Finished workpieces slide off a screening deck down a short steel chute. Design the chute's protective surface. Datum: y = 0 at the inner face of the trough's front plate, outward negative; z from the floor.

- The chute's floor slopes down at 12 degrees from a rounded crest at z 457.7, y -6, to y -112. Its cheeks have inner faces at x = ±265 and end at y -113. Their top edges fall from z 582 at y 0 to z 505 at the front, where the corner is rounded to 30 mm.
- The deck is 514 mm wide and 10 mm thick, with its underside at z 457 and its front edge at y 11. Shaking drives it forward, and this part must stop it. For changing, the deck is lifted and drawn out over the chute.
- Just inside the crest, a coated bar offers support at z 457.
- A gate 516 mm wide hangs at y 4 to 7, with its lower edge at z 464.
- The top flanges of the trough's walls end at y 0, from x = ±229 out to ±268, between z 585 and 588. These ends are coated too, and the gate, swung out and up, stops against their coat.
- No nicks on workpieces; water to 35 °C.
- One per machine, 60 machines a year.

Workpieces need a soft, tough surface with no edges or screw heads to catch on. Polyurethane sprayed onto the welded steel follows the folds and bonds all over.

The gate leaves 7 mm to each steel cheek. A 4 mm coat takes part of that and keeps 3 mm free. The cheeks' front edges and the flange ends get 2 mm, the cheeks' sloping top edges 3 to 6 mm, and an 8 mm cove covers the welds along the floor.

The same coat forms the deck's stop. A flat sill at z 461 runs over the crest and in to y 11. It stands 4 mm above the deck's underside, enough to catch its edge, and stays 3 mm below the gate. Over the crest this leaves about 3.3 mm of coat.

Above the sill the coves are left out, so that the 514 mm deck has the full 522 mm between the cheeks when it is drawn out.

The model, in FreeCAD:

```python
"""Chute lining."""

import math

import FreeCAD as App
import Part
from FreeCAD import Vector


def sin(degrees):
    return math.sin(math.radians(degrees))


def cos(degrees):
    return math.cos(math.radians(degrees))


def tan(degrees):
    return math.tan(math.radians(degrees))


SHEET, BEND = 3, 3  # sheet of the box, and its inner bend radius
LINING, WRAP, COVE = 4, 2, 8  # sprayed polyurethane: on the faces, round the free edges, and its radius over the weld beads
BOX_X, BOX_TOP = 268, 588
INNER_X = BOX_X - SHEET
LINED_X = INNER_X - LINING
WAIST_TOP = 450  # the inward fold that carries the deck
TOP_FLANGE = 45
CHUTE_REACH, CHUTE_SLOPE, CHEEK_NOSE_Z, CHEEK_RADIUS = 113, 12, 505, 30
CHUTE_ROOT_Z = WAIST_TOP + SHEET + BEND
SILL_Z = 461  # keeps the deck from creeping forward
DECK_FROM = 11
DECK_Z = WAIST_TOP + SHEET + LINING


def prism(corners, xs):
    """A solid between two values of x, with corners (y, z), or (y, z, radius) where they are rounded."""
    points = [Vector(xs[0], c[0], c[1]) for c in corners]
    turns = []
    for k, (here, corner) in enumerate(zip(points, corners)):
        if len(corner) == 2:
            turns.append([here])
            continue
        back = (points[k - 1] - here).normalize()
        on = (points(k + 1) if callable(points) else points[(k + 1) % len(points)]) - here
        on.normalize()
        half, radius = back.getAngle(on) / 2, corner[2]
        crown = here + (back + on).normalize() * (radius / math.sin(half) - radius)
        reach = radius / math.tan(half)
        turns.append([here + back * reach, crown, here + on * reach])
    rim = []
    for turn, following in zip(turns, turns[1:] + turns[:1]):
        if len(turn) == 3:
            rim.append(Part.Arc(*turn).toShape())
        rim.append(Part.LineSegment(turn[-1], following[0]).toShape())
    return Part.Face(Part.Wire(rim)).extrude(Vector(xs[1] - xs[0], 0, 0))


def block(xs, ys, zs):
    """A box between two values on each axis."""
    return Part.makeBox(xs[1] - xs[0], ys[1] - ys[0], zs[1] - zs[0], Vector(xs[0], ys[0], zs[0]))


def chute_z(y, depth=0):
    """Height of the parts chute, depth above its underside."""
    return CHUTE_ROOT_Z + y * tan(CHUTE_SLOPE) + depth / cos(CHUTE_SLOPE)


def cheek_corners(grow=0):
    """The side of the parts chute; grow moves its free edges outward."""
    tip = -CHUTE_REACH - grow
    top = [(0, BOX_TOP), (-grow, BOX_TOP)] if grow else [(0, BOX_TOP - SHEET - BEND)]
    return [*top, (tip, CHEEK_NOSE_Z + grow, CHEEK_RADIUS), (tip, chute_z(tip)), (0, chute_z(0))]


def make_front_plate():
    """The top of the discharge wall, folded over into the floor of the parts chute."""
    tip = 1 - CHUTE_REACH
    return prism([(tip, chute_z(tip)), (-SHEET, chute_z(-SHEET)), (-SHEET, WAIST_TOP), (0, WAIST_TOP),
                  (0, chute_z(0, SHEET), SHEET + BEND),
                  (tip - SHEET * sin(CHUTE_SLOPE), chute_z(tip) + SHEET * cos(CHUTE_SLOPE))], (-INNER_X, INNER_X))


tip, depth, under_flange = -CHUTE_REACH - 2 * WRAP, SHEET + LINING, BOX_TOP - SHEET - LINING
mouth = BOX_X - TOP_FLANGE + SHEET + BEND

room = prism([(0, chute_z(0, depth)), (0, under_flange), (tip, under_flange), (tip, chute_z(tip, depth))], (-LINED_X, LINED_X))
sloping = [e for e in room.Edges if e.BoundBox.YLength > 1 and e.BoundBox.ZLength > 1]
room = room.makeFillet(COVE, sloping)
# the coves run out at the sill, over which the deck is drawn
room = room.fuse(block((-LINED_X, LINED_X), (tip, 0), (SILL_Z, under_flange))).removeSplitter()

lining = prism(cheek_corners(WRAP), (-BOX_X, BOX_X))
lining = lining.cut(room)
lining = lining.cut(block((-mouth, mouth), (tip, 0), (under_flange, BOX_TOP)))
lining = lining.cut(block((-LINED_X, LINED_X), (tip, -WRAP), (under_flange, BOX_TOP)))
lining = lining.fuse(block((-LINED_X, LINED_X), (0, DECK_FROM), (DECK_Z, SILL_Z))).removeSplitter()
lining = lining.cut(make_front_plate())
for xs in ((-BOX_X, -INNER_X), (INNER_X, BOX_X)):
    lining = lining.cut(prism(cheek_corners(), xs))

result = lining.removeSplitter()
Part.show(result)
```
